A motor cable must not pull out of its plug or twist in it. Design the part that grips the jacket when the end nut is tightened. Datum: the rear face of the rubber cable seal; distances in mm towards the cable.
- Nut: bore 13.5 as far as 1.8, then a cone that narrows to 12.2 at 3.0.
- Jacket: 11.3 to 11.9 mm across, usually 11.6, in PVC.
- The seal bears on the part's front face, and the part must push it evenly.
- The part is threaded onto the cable before the plug is wired.
- A hand may pull the cable with up to 100 N.
- 20,000 a year; no metal edge may touch the jacket.

The nut's cone can close a collet, so that is what this is: a short ring in PA6, 2.5 mm long, with a cone at its rear that matches the nut's.

Six slots, 1 mm wide and 1.6 deep, divide the rear into fingers that bend inward. One of them runs right through, so the whole ring opens over an 11.9 mm jacket and closes on a thin one. The front is otherwise unbroken and pushes evenly on the seal.

Inside, a ridge of 10.8 mm bites the jacket. Drawn shut on 11.6 mm it sinks in by 0.4, and on 11.3 by 0.25. That shape, not friction alone, resists the pull. Whether it holds 100 N must be tested. Nothing keys the round cage to the nut, so against twist it has only friction there, and that must be tested too.

Outside it is 13.4 mm, a loose fit in the nut. The gate lies on a flat 0.4 mm below the nut's bore, so its mark can't jam the collet.

The part in CadQuery (millimetres):

```python
"""Clamp cage. A collet, drawn shut: one slot runs through, so that it opens over the jacket until the nut's cone closes it."""

import cadquery as cq

GATE_FLAT = 0.4  # depth of the flat below the nut's bore, which keeps the gate's vestige off that bore
PLUG_BODY_END = 59.7
NUT_BORE = 13.5
NUT_MOUTH = 12.2
NUT_CONE = (65.9, 67.1)
BRAID_RING = (14.1, 12, 1.9)
GLAND_L = 2.5
CAGE_FINGERS, CAGE_SLOT, CAGE_RIDGE = 6, (1, 1.6), (10.8, 1.7)  # ridge that bites into the jacket: bore, z
CABLE_D = 11.6


def half_section(points, plane="XZ"):
    """The section of a round piece from (diameter, z) points."""
    return cq.Workplane(plane).polyline([(d / 2, z) for d, z in points]).close()


GLAND_Z = PLUG_BODY_END + BRAID_RING[2]
CAGE_Z = GLAND_Z + GLAND_L

start, end = (z - CAGE_Z for z in NUT_CONE)
outer, tip, (ridge, crest) = NUT_BORE - 0.15, CABLE_D + 1.1, CAGE_RIDGE
cone = lambda d: start + (NUT_BORE - d) / (NUT_BORE - NUT_MOUTH) * (end - start)
cage = half_section([(CABLE_D + 0.2, 0), (outer + 0.05, 0), (outer, cone(outer)), (tip, cone(tip)), (CABLE_D, cone(tip)), (ridge, crest + 0.3),
                     (ridge, crest), (CABLE_D + 0.1, crest)]).revolve(360, (0, 0), (0, 1))
slots = (
    cq.Workplane("XY", origin=(0, 0, cone(tip)))
    .polarArray(CABLE_D / 2, 0, 360, CAGE_FINGERS)
    .rect(4, CAGE_SLOT[0])
    .extrude(-CAGE_SLOT[1])
)
through_slot = cq.Workplane("XY").center(-CABLE_D / 2, 0).rect(4, CAGE_SLOT[0]).extrude(cone(tip))
# the gate's flat, on a finger
flat = (
    cq.Workplane("XY")
    .box(CABLE_D, 1, cone(tip), centered=(True, False, False))
    .translate((0, NUT_BORE / 2 - GATE_FLAT, 0))
)

result = cage.cut(slots).cut(through_slot).cut(flat)
```
